Beside the battery at a robot's rear, a shelf carries a laser scanner and several fixings. Positions are x, y from the robot's axis, y rearward; heights are from the ground.

- Supports, tops at 135: M4 threads at (-173, 231) and (-217, 376), an M5 thread at (-280, 220).
- Scanner bracket: two M4 screws from above at (-209, 244) and (-209, 276). The scanner must stay level.
- Cover pillars with M5 studs at (-200, 219), (-166, 268) and (-166, 345). Someone may lean on one with 300 N.
- Battery strap, M5, at (-169, 300); charging bridge, M4, at (-165, 398). Both lie on the shelf's upper face and are removed for service.
- The battery's side is at x -150, and it slides out rearward.
- A motor driver ends at y 208. The covers leave a radius of 454 and x -320.
- 300 a year.

Everything screws in from above, so the shelf is a flat plate that holds the threads itself. In 5 mm 5052 an M5 has a full diameter of thread. The plate is laser-cut, then drilled and tapped in a jig, and the alloy needs no coating indoors.

It rests on three supports, so it cannot rock, and the scanner's level depends on their heights, the plate's flatness and the scanner's bracket. Those three holes are clear, 4.5 and 5.5; all the others are tapped.

The inner edge runs straight at x -151, 1 mm from the battery, and guides it as it slides out. The front edge at y 212.5 passes the motor driver by 4.5 mm. Outside, the plate follows the covers at a radius of 446 and x -308.

The worst pillar, at (-166, 345), stands 40 mm outside the line between two supports. With 300 N on it the plate bends by 12 N m, about 20 MPa over a width of 150 mm.

The model, in OpenSCAD:

```openscad
// Lidar shelf. x and y are the robot's; z = 0 is the plate's underside, 135 above the ground.

$fn = 96;

STRAIGHT = 254; // half the length of the straight sides; the ends are arcs about the robot's axis
COVER_ANGLE = 30;
WEB_REAR = 204;
EAR_X = 173;
EAR_HOLE = 27;
SHELF_T = 5;
SHELF_R = 446;
SHELF_HALF = 308;
SHELF_POST_AT = [280, 220];
BRIDGE_SCREW = [165, 398];
BRACKET_HOLE_R = 434;
PILLAR_AT = [[200, 219], [166, 268], [166, 345]];
BATTERY = [300, 175, 155];
BATTERY_Y = 300;
STRAP_HOLE = 169;
LIDAR_AT = [266, -260];
LIDAR_FOOT_HOLES = [-57, 32];
CLEAR_M4 = 4.5;
CLEAR_M5 = 5.5;
SCREW_D = 4;
PILLAR_D = 5;
eps = 0.1;

function polar(r, angle) = [r * cos(angle), r * sin(angle)];

function corner_radius(r, half) = (r * r - half * half - STRAIGHT * STRAIGHT) / (2 * (r - half));

REAR_SHELF_SCREWS = [[EAR_X, WEB_REAR + EAR_HOLE], polar(BRACKET_HOLE_R, 90 - COVER_ANGLE)];
LIDAR_FEET = [for (s = [1, -1])
    [LIDAR_AT[0] + LIDAR_FOOT_HOLES[0], -LIDAR_AT[1] + s * LIDAR_FOOT_HOLES[1] / 2]];

// The plate's outline beside the battery: bow, corner, straight side.
module outline(r, half) {
    inner = BATTERY[0] / 2 + 1;
    front = BATTERY_Y - BATTERY[1] / 2;
    c = corner_radius(r, half);
    start = acos(inner / r);
    tangent = atan2(STRAIGHT, half - c);
    bow_steps = 32;
    corner_steps = 48;
    polygon(concat(
        [[inner, front]],
        [for (i = [0 : bow_steps]) polar(r, start + (tangent - start) * i / bow_steps)],
        [for (i = [1 : corner_steps]) [half - c, STRAIGHT] + polar(c, tangent * (1 - i / corner_steps))],
        [[half, front]]
    ));
}

module holes(points, d) {
    for (p = points)
        translate([p[0], p[1], -eps])
            cylinder(d = d, h = SHELF_T + 2 * eps);
}

// drawn on the +x side, fitted on the -x side
mirror([1, 0, 0])
    difference() {
        linear_extrude(SHELF_T)
            outline(SHELF_R, SHELF_HALF);
        holes(REAR_SHELF_SCREWS, CLEAR_M4);
        holes([SHELF_POST_AT], CLEAR_M5);
        holes(concat(LIDAR_FEET, [BRIDGE_SCREW]), SCREW_D);
        holes(concat(PILLAR_AT, [[STRAP_HOLE, BATTERY_Y]]), PILLAR_D);
    }
```
